This part closes a drive-sized metal case and sheds about 5 W into air that flows lengthwise at 2 m/s and 35 °C. Datum: centre of the case opening, x towards the rear, z 0 on the four posts that carry the part.

- Opening: 97.1 x 67.6 mm at the posts, with a rim 1.2 mm high.
- Posts: threaded M2.5 at x ±46, y ±31.2, for countersunk screws with 4 mm heads.
- Rim notches: one in each long side at x −26.2, 11.2 mm wide, open to the outer face at y ±34.8. A fingernail reaches in below z 0 to lift the part.
- Height limit: z 3.7, with free air above it.

Heat enters from below through soft pads in a strip 12 mm wide about y −12.4, from x −21 to 41. They push up with 5 N and stay stuck to the part, so it must fit only one way round. Quantity: 20,000 a year.

The heat arrives in a narrow strip off centre, so it must spread sideways before the air can take it. Extruded 6063 conducts well, and fins that run across the plate add metal in just that direction.

The plate is 96.6 x 67 x 1.2 mm, about 0.3 mm clear of the rim all round. It carries 34 fins, 2.3 mm high at 2.4 mm pitch, which end 0.2 mm below the height limit. Nine lengthwise grooves, 2 mm wide, let the air through; a standard end mill cuts them.

The section leaves plain lands at both ends, 6 and 10 mm long, where the countersunk holes sit clear of the fins. A tab on each side, 10.2 mm wide and 1.3 mm out, drops into its notch. Turned end for end, the tabs land on the rim, so the pads cannot miss the chips. The finish is black anodising.

The model, in FreeCAD:

```python
"""Lid."""

import math

import FreeCAD as App
import Part
from FreeCAD import Vector

length, width, height = 100.4, 69.85, 15
length_margin, height_margin = 0.3, 0.2  # the standard's length and height are upper limits
front_x, rear_x = 0.7, length - length_margin
case_x = (rear_x + front_x) / 2
rim_z = 12.5
notch_x = 24.2
lid_l, lid_w, lid_t, lid_r = 96.6, 67, 1.2, 1.5
lid_hole_span = (92, 62.4)
lid_head_d = 4
lid_hole_d = 2.7
fin_count, fin_pitch, first_fin_x = 34, 2.4, 8.7
fin_h, fin_root, fin_tip = height - height_margin - rim_z, 1.1, 0.8
fin_l, stub_h = 66.6, 0.3
groove_count, groove_pitch, groove_w = 9, 6.95, 2
tab_w, tab_out, tab_r, tab_angle = 10.2, 1.3, 0.8, 60
lid_holes = [(sx * lid_hole_span[0] / 2, sy * lid_hole_span[1] / 2) for sx, sy in ((-1, -1), (1, -1), (1, 1), (-1, 1))]


def lid_section(plate_l=lid_l):
    """The extruded section: a plate with tapered, round-tipped fins."""
    profile = Part.makePolygon(
        [
            Vector(-fin_root / 2, -width / 2, 0),
            Vector(fin_root / 2, -width / 2, 0),
            Vector(fin_tip / 2, -width / 2, fin_h),
            Vector(-fin_tip / 2, -width / 2, fin_h),
            Vector(-fin_root / 2, -width / 2, 0),
        ]
    )
    fin = Part.Face(profile).extrude(Vector(0, width, 0))
    tip_edges = [e for e in fin.Edges if e.BoundBox.YLength > width / 2 and e.CenterOfMass.z > fin_h / 2]
    fin = fin.makeFillet(fin_tip / 2, tip_edges)
    fins = [fin.translated(Vector(first_fin_x - case_x + i * fin_pitch, 0, lid_t)) for i in range(fin_count)]
    plate = Part.makeBox(plate_l, width, lid_t, Vector(-plate_l / 2, -width / 2, 0))
    return plate.multiFuse(fins)


def lid_outline():
    tab_x = notch_x - case_x
    root_x = tab_w / 2
    tip_x = root_x - tab_out / math.tan(math.radians(tab_angle))
    root_y, tip_y = lid_w / 2, lid_w / 2 + tab_out
    side = [
        (-lid_l / 2, root_y),
        (tab_x - root_x, root_y),
        (tab_x - tip_x, tip_y),
        (tab_x + tip_x, tip_y),
        (tab_x + root_x, root_y),
        (lid_l / 2, root_y),
    ]
    points = [Vector(x, -y, 0) for x, y in side] + [Vector(x, y, 0) for x, y in reversed(side)]
    outline = Part.Face(Part.makePolygon(points + points[:1])).extrude(Vector(0, 0, lid_t + fin_h))

    def upright_edges(shape):
        return [e for e in shape.Edges if e.BoundBox.ZLength > fin_h]

    corners = [e for e in upright_edges(outline) if abs(e.CenterOfMass.x - tab_x) > tab_w]
    outline = outline.makeFillet(lid_r, corners)
    tab_edges = [e for e in upright_edges(outline) if abs(e.CenterOfMass.x - tab_x) < tab_w]
    return outline.makeFillet(tab_r, tab_edges)


lid = lid_section().common(lid_outline())

# Grooves let the air run lengthwise; the fins end just short of the edges
grooves = [
    Part.makeBox(
        lid_l,
        groove_w,
        fin_h,
        Vector(-lid_l / 2, (i - (groove_count - 1) / 2) * groove_pitch - groove_w / 2, lid_t + stub_h),
    )
    for i in range(groove_count)
]
fin_ends = [
    Part.makeBox(lid_l, (width - fin_l) / 2, fin_h, Vector(-lid_l / 2, y, lid_t + stub_h))
    for y in (-width / 2, fin_l / 2)
]
lid = lid.cut(Part.makeCompound(grooves + fin_ends))

for x, y in lid_holes:
    hole = Part.makeCylinder(lid_hole_d / 2, lid_t, Vector(x, y, 0))
    # 90 degree countersink, as deep as its radius
    sink = Part.makeCone(0, lid_head_d / 2, lid_head_d / 2, Vector(x, y, lid_t - lid_head_d / 2))
    lid = lid.cut(hole).cut(sink)

result = lid.removeSplitter()
Part.show(result)
```
